- Carries the encoder magnet on a motor shaft's end, and keeps the shaft in its bearings.
- Datum: the shaft's end face, 5 mm across, with an M3 thread 5.5 mm deep.
- A wave washer, 5.1 mm inside and 6.9 mm outside, lies round the shaft just below that face. It must be held at exactly that level to give 10 N.
- Magnet: 6 mm disc, 1.5 mm thick, magnetised across its diameter. The steel shaft must not draw off its field.
- Encoder chip: its face is 4.1 mm up and wants a gap of 0.5 to 1 mm.
- Room: 19 mm across. Tools reach it only from above.
- Up to 3,200 rpm. Any slip would shift the encoder's zero.
- 3,000 a year.

It is a screw with a cup for a head. Brass is non-magnetic and cuts cleanly; on 8 mm hexagon bar the flats for a nut driver come with the stock, and only stem, thread and cup are turned.

- The underside seats on the shaft's end, so the washer's height is set by a hard stop and not by tightening torque. At 8 mm across flats it covers the 6.9 mm washer.
- The head is 3.4 mm high, which puts the magnet's face 0.7 mm from the chip.
- The cup is 6.1 mm wide and 1.5 mm deep. It leaves 1.9 mm of brass between magnet and steel, and a wall of about 0.95 mm.
- The M3 stem is 4.7 mm long, 0.8 mm short of the thread's end. A 2.3 mm relief under the head lets it screw right home.
- High-strength thread locker on the stem keeps the zero from moving. The magnet has 0.1 mm of play in its cup and would turn there, so it is glued in.

CAD program (OpenSCAD, mm):

```openscad
// Magnet holder. Brass cap screw that holds the rotor in its bearings and keeps the encoder's magnet off the steel shaft.

$fn = 96;
eps = 0.01;

LEAD_IN = 0.3;
PITCH = 0.5;            // ISO metric coarse
HOLDER_AF = 8;          // a hexagon, for a nut driver
HOLDER_H = 3.4;
HOLDER_BORE = 6.1;
STEM_D = 3;
STEM_L = 4.7;
STEM_RELIEF_D = 2.3;
STEM_RELIEF_L = 1.3;
BUTTON_T = 1.5;


module stem() {
    c = 0.6 * PITCH;
    rotate_extrude()
        polygon([
            [0, -STEM_L],
            [STEM_D / 2 - c, -STEM_L],
            [STEM_D / 2, -STEM_L + c],
            [STEM_D / 2, -STEM_RELIEF_L],
            [STEM_RELIEF_D / 2, -STEM_RELIEF_L],
            [STEM_RELIEF_D / 2, eps],
            [0, eps]
        ]);
}


// Bore for the magnet, with its lead-in, from the top face down
module pocket() {
    r = HOLDER_BORE / 2;
    rotate_extrude()
        polygon([
            [0, -BUTTON_T],
            [r, -BUTTON_T],
            [r, -LEAD_IN],
            [r + LEAD_IN + eps, eps],
            [0, eps]
        ]);
}


module holder() {
    difference() {
        union() {
            cylinder(h = HOLDER_H, r = HOLDER_AF / 2 / cos(30), $fn = 6);
            stem();
        }
        translate([0, 0, HOLDER_H])
            pocket();
    }
}


holder();
```
